- Sinks an emergency stop button into the side of a mobile floor robot, so that passing door frames do not knock it but a hand still finds it.
- Switch: fits a 22.3 mm hole; the mushroom is 30 mm across and its top is 39 mm above the mounting face. The contacts need 45 mm behind the mount.
- The button should stand about 5 mm proud of the side panel.
- Side panel: 2 mm aluminium with a 46 x 46 mm window centred on the button. The pocket is fixed permanently behind it.
- There is 90 mm of free depth behind the panel's outer face.
- Loads: a slap of the hand, and splashes.
- 300 a year.

A 39 mm button that stands 5 mm proud needs its mounting face 34 mm behind the panel's outer face. The pocket is a folded box of 2 mm aluminium 5052, the panel's own alloy, so it can be welded on and coated with it.

The walls end 32 mm above the floor of the box, flush against the back of the 2 mm panel. Inside, the box is 47 mm square, 1 mm more than the window, so its walls stay hidden behind the window's edge. That leaves 8 mm between the mushroom and the window all round.

Each of the four bends is 39 mm long and stops 4 mm short of the next wall's inner face, so each can be bent without meeting its neighbour. Walls no wider than their bends would leave a slot 5.7 mm wide open down every corner, and splashes would pass through it to the contacts behind. So each wall is 4 mm longer at both ends above its bend, 47 mm wide in all, and the walls meet edge to edge. The corners are welded shut from outside, down to the floor, where the weld also fills a gap of up to 3.5 mm between the floor's corner and the walls. The floor has one 22.3 mm hole. With 2 mm of floor and 45 mm of contacts, the whole takes 81 mm of the 90 mm.

The part in CadQuery (millimetres):

```python
"""Stop pocket. z = 0 is the switch's mounting face, 34 mm behind the panel's outer face; +z points out through the window."""

import cadquery as cq

PANEL_T = 2
POCKET = 46
POCKET_DEEP = 34
PANEL_HOLE = 22.3


def block(x, y, z0, z1):
    return cq.Workplane("XY", origin=(0, 0, z0)).box(x, y, z1 - z0, centered=(True, True, False))


def bent_sheet(across, wide, high, t):
    """A floor with a wall bent up at each end in x."""
    outside = block(across + 2 * t, wide, -t, high).edges("|Y and <Z").fillet(2 * t)
    inside = block(across, wide, 0, high).edges("|Y and <Z").fillet(t)
    return outside.cut(inside)


def open_box(across, along, high, t):
    """A floor on z = 0, -t thick, with four walls bent up."""
    return bent_sheet(across, along - 4 * t, high, t).union(
        bent_sheet(along, across - 4 * t, high, t).rotate((0, 0, 0), (0, 0, 1), 90)
    )


def shut_corners(across, along, high, t):
    """Widens an open box's walls above their bends until they meet, and fills the corners with weld down to the floor."""
    return (
        cq.Workplane("XY", origin=(0, 0, -t))
        .rarray(across - t, along - t, 2, 2)
        .rect(3 * t, 3 * t)
        .extrude(high + t)
        .cut(block(across, along, 0, high))
    )


pocket = (
    open_box(POCKET + 1, POCKET + 1, POCKET_DEEP - PANEL_T, PANEL_T)
    .union(shut_corners(POCKET + 1, POCKET + 1, POCKET_DEEP - PANEL_T, PANEL_T))  # keeps splashes from the contacts
    .cut(cq.Workplane("XY").circle(PANEL_HOLE / 2).extrude(4, both=True))
)

result = pocket
```
